- Corner leg of a welded machine cabinet in a dusty pipe shop. Heights are from the floor.
- Top: a 6 mm steel table top rests on it at 634 mm. Its screw goes into a threaded plug welded inside the leg.
- Sides: 40 mm square rails are welded on, with centres at 174 and 614 mm, and at one corner also at 504 mm.
- Position: the leg's axis stands 20 mm in from both edges of the table top, and the leg may not stick out.
- Bottom: a levelling foot with an M12 stem, 33 mm high up to its hexagon's top, with a 6 mm lock nut. It screws into another welded plug.
- Load: the machine may weigh up to 160 kg with its workpiece. On an uneven floor two legs may carry it all, 790 N each.
- Fitters reach under the leg to set the foot.
- 600 a year.

The rails decide the section. With 40 mm square tube the leg is flush with them and with the table's corner. The welds above and below each rail lie on a flat face, except above the top rails. These end level with the leg at 634 mm, so that weld runs along its sawn end and is ground flush for the table top. Those at its sides run along the leg's rounded edges, and fill a gap that opens to 2.5 mm. I take a 1.5 mm wall in S235, which welds easily. Strength isn't the issue: 790 N on about 226 mm² is under 4 N/mm².

The length follows from the heights. Foot and lock nut take 39 mm, and 5 mm more leaves room to level downward, so the leg starts at 44 mm and is 590 mm long.

It is sawn square at both ends and needs no holes, since the plugs carry the threads. The edges of the lower end are broken by 0.25 mm, because fingers reach there for the lock nut. The other end disappears under the table top and stays as sawn. Paint goes on after the frame is welded.

The model, in CadQuery:

```python
"""Leg. It lies along x with its middle at the origin; its +x end is the lower one."""

import cadquery as cq

BRUSHED = 0.25  # the break on cut edges of sheet and tube that a hand meets
TABLE_Z = 640
TOP_T = 6
TUBE, TUBE_WALL, TUBE_R = 40, 1.5, 2.5
LEG_Z = 44
FRAME_TOP = TABLE_Z - TOP_T
LEG_L = FRAME_TOP - LEG_Z


def frame_tube(length):
    """Square tube along x."""
    bore = TUBE - 2 * TUBE_WALL
    inside = cq.Workplane("XY").box(length, bore, bore).edges("|X").fillet(TUBE_R - TUBE_WALL)
    return cq.Workplane("XY").box(length, TUBE, TUBE).edges("|X").fillet(TUBE_R).cut(inside)


leg = frame_tube(LEG_L).faces(">X").edges().chamfer(BRUSHED)

result = leg
```
